A plastic disc with marker pens turns at 60 rpm on a 10 mm spindle, and something has to join the two. The datum is the front of the spindle's collar, 14 mm in diameter. The disc's rear face lies 16 mm ahead of it; the disc is 4 mm thick, with a 22.3 mm hole in the middle and four 4.5 mm holes on an 18.5 mm radius, screwed from the front. The spindle has a 3 mm wide key, 12 long, which stands 1.2 mm proud, and ends 19.5 mm from the datum with an M4 thread and a 16 mm washer. The torque peaks at 2.5 N m. The disc must come off by hand tools. A single piece is needed.

The disc has to run true to the spindle, so bore, pilot and flange face are turned together from 6061-T6, and the bore is reamed to 10 mm H7, which goes onto the k6 spindle with light taps at most.

The hub is 20 mm long, half a millimetre beyond the spindle's end. The washer therefore presses on the hub and clamps it against the collar, and once that one screw is out, the disc comes off by hand or with light taps. Its 22 mm body runs on through the disc as a pilot, flush with the front.

Behind the disc stands a flange, 50 mm across and 6 thick, with four M4 threads. A plastic disc needs that broad face to stay flat.

The torque goes through the key. 2.5 N m at 5 mm radius is 500 N, on about 9 x 1.2 mm of flank: 46 MPa, fine for this alloy. A broached 3 mm keyway, 1.4 deep, leaves 4.6 mm of wall.

CAD program (CadQuery, mm):

```python
"""Disc hub."""

import cadquery as cq

BEARING = {608: (8, 22, 7, 12.5), 6000: (10, 26, 8, 15.1), 6001: (12, 28, 8, 17.1), 6902: (15, 28, 7, 19.2)}  # bore, outside, width, inner ring
LEAD = 0.5  # lead-in chamfer
KEY = {5: (25, 3, 2.3), 4: (14, 2.5, 1.8), 3: (12, 1.8, 1.4)}  # DIN 6885 A: length, depth in the shaft, depth in the hub
SPINDLE_Y = 130
HEAD_T = 4
SPINDLE_D = BEARING[6000][0]
SPINDLE_COLLAR_L = 3
SPINDLE_BODY_L = 43
DRUM_Y = 156
DRUM_L = 40
FACE_Y, FACE_T = DRUM_Y + DRUM_L, 4
HUB_D, HUB_FLANGE, HUB_FLANGE_T, HUB_BOLT_R = 22, 50, 6, 18.5
COLLAR_Y = SPINDLE_Y + HEAD_T + SPINDLE_BODY_L
HUB_L = FACE_Y + FACE_T - COLLAR_Y - SPINDLE_COLLAR_L


def keyway(bore, width, length):
    return cq.Workplane("XY").box(bore / 2 + KEY[width][2], width, length, centered=(False, True, False))


flange = cq.Workplane("XY").workplane(offset=HUB_L - FACE_T).circle(HUB_FLANGE / 2).extrude(-HUB_FLANGE_T)

hub = (
    cq.Workplane("XY")
    .circle(HUB_D / 2)
    .extrude(HUB_L)
    .union(flange)
    .faces(">Z")
    .workplane(origin=(0, 0, HUB_L))
    .hole(SPINDLE_D)  # H7
    .faces("<Z or >Z")
    .edges("%CIRCLE")
    .chamfer(LEAD)
    .cut(keyway(SPINDLE_D, 3, HUB_L))
    .faces(">Z")
    .workplane(origin=(0, 0, HUB_L))
    .polarArray(HUB_BOLT_R, 45, 360, 4)
    .hole(4)
)

result = hub
```
